A vertical cord spindle is driven from below by a hydraulic motor that hangs on it. This piece joins tube, bearing and motor. 100 a year.

Distances are downward from the tube's lower end:
- Tube: 50 mm outside, bore reamed to 42.5 mm for 71 mm upward, with an 8 mm cross hole 40 mm up.
- Shaft seal for 50 mm: 16 to 24.
- Self-aligning bearing, 40 mm bore: 27 to 50; held both ways.
- Motor shaft: 25 mm k6, from its shoulder at 75 to its tip at 29, with a key 8 × 7 × 32 from 63 to 31.
- A slit clamping ring, 33 mm bore, sits from 75 to 56. It must grip the motor shaft through this piece, and release it.
- Torque: 120 N m peak, at up to 450 rpm.
- The motor comes off downward while the spindle stays in.

All seats must run true to each other, so the piece is turned from C45, with bearing seat, collet and motor bore in one chucking.

The upper end is 42.56 mm, 0.06 over the tube's bore, and is pressed in for 70 mm. An 8 mm cross pin backs up the fit. Below, the full 50 mm carries the seal and steps down to a shoulder above the bearing. A circlip groove under the 40 mm seat holds the bearing the other way.

The motor bore is 25.03 mm, so the shaft slides in by hand. The keyway is broached through it. The key bears on about 21 × 3 mm: 120 / 0.014 = 8.6 kN, or 136 MPa.

Over the lowest 19 mm the wall is 4 mm thick, and two crossed slots, 10 mm wide, divide it into four fingers. The ring presses these on the shaft; slackened, they spring open. One slot lies over the keyway, so the key never hinders the grip.

CAD program (CadQuery, mm):

```python
"""Lower stub. Origin on the axis, 36 below the tube's lower end; z points up. The heights in the constants count from 194 lower still."""

import cadquery as cq

CROSS_PIN_D = 8
ARM_TOP = 194
MOTOR_Z = 146
MOTOR_SHAFT = 25
MOTOR_SHAFT_L = 55
KEY_B = 8
SHAFT_PLAY = 0.03
STUB_BORE = 33
COLLET_D, COLLET_L, COLLET_SLOT = 33, 19, 10  # the stub ends in four fingers, which the slit clamping ring presses on the shaft
BEARING_Z, BEARING = 180, (40, 80, 23)  # 2208
SEAL_Z, SEAL = 206, (50, 72, 8)
CORE_Z = 230
STUB_Z = 155
STUB_TOP = 300
STUB_SEAT = 42.5
STUB_TIGHT = 0.06
STUB_PIN_Z = 270


def contour(start, steps, edge=0.5, bore=False):
    """Points (radius, z) along steps (diameter, up to z[, chamfer]), with every outside corner chamfered."""
    way, points = -1 if bore else 1, []
    for k, (d, end, *own) in enumerate(steps):
        c, r = own[0] if own else edge, d / 2
        low = c and (k == 0 or way * (d - steps[k - 1][0]) > 2.2 * c)
        high = c and (k == len(steps) - 1 or way * (d - steps[k + 1][0]) > 2.2 * c)
        points += [(r - way * c, start), (r, start + c)] if low else [(r, start)]
        points += [(r, end - c), (r - way * c, end)] if high else [(r, end)]
        start = end
    return points


BEARING_LOW = BEARING_Z - ARM_TOP
BEARING_HIGH = BEARING_LOW + BEARING[2]
LOWER_STUB = (
    contour(STUB_Z - ARM_TOP, [(COLLET_D - SHAFT_PLAY, STUB_Z + COLLET_L - ARM_TOP), (BEARING[0] + 0.01, BEARING_HIGH, 0.3)])[:-2]
    + [(BEARING[0] / 2 + 0.005, BEARING_HIGH), (23, BEARING_HIGH), (23, BEARING_HIGH + 1), (SEAL[0] / 2, SEAL_Z - ARM_TOP)]
    + contour(SEAL_Z - ARM_TOP, [(SEAL[0], CORE_Z - ARM_TOP), (STUB_SEAT + STUB_TIGHT, STUB_TOP - ARM_TOP, 1)])[2:],
    contour(STUB_Z - ARM_TOP, [(MOTOR_SHAFT + SHAFT_PLAY, MOTOR_Z + MOTOR_SHAFT_L + 1 - ARM_TOP), (STUB_BORE, STUB_TOP - ARM_TOP)], bore=True),
)
STUB_GROOVE = (37.5, BEARING_LOW - 1.85, 1.85)  # DIN 471
KEYWAY_TO = MOTOR_SHAFT / 2 + 3.3  # DIN 6885


def circlip_groove(d, z, width):
    return cq.Workplane("XY", origin=(0, 0, z)).circle(d / 2 + 3).circle(d / 2).extrude(width)


outside, inside = LOWER_STUB
stub = cq.Workplane("XZ").polyline(outside + inside[::-1]).close().revolve(360, (0, 0), (0, 1))
stub = stub.cut(circlip_groove(*STUB_GROOVE))

keyway = cq.Workplane("XY").box(KEYWAY_TO, KEY_B, 2 * (STUB_TOP - STUB_Z), centered=(False, True, True))
stub = stub.cut(keyway)

collet_plane = cq.Workplane("XY", origin=(0, 0, STUB_Z - ARM_TOP))
slots = (
    collet_plane.rect(BEARING[0], COLLET_SLOT).extrude(COLLET_L)
    .union(collet_plane.rect(COLLET_SLOT, BEARING[0]).extrude(COLLET_L))
)
stub = stub.cut(slots)

cross_pin = (
    cq.Workplane("YZ", origin=(0, 0, STUB_PIN_Z - ARM_TOP))
    .circle(CROSS_PIN_D / 2)
    .extrude(STUB_SEAT, both=True)
)
result = stub.cut(cross_pin)
```
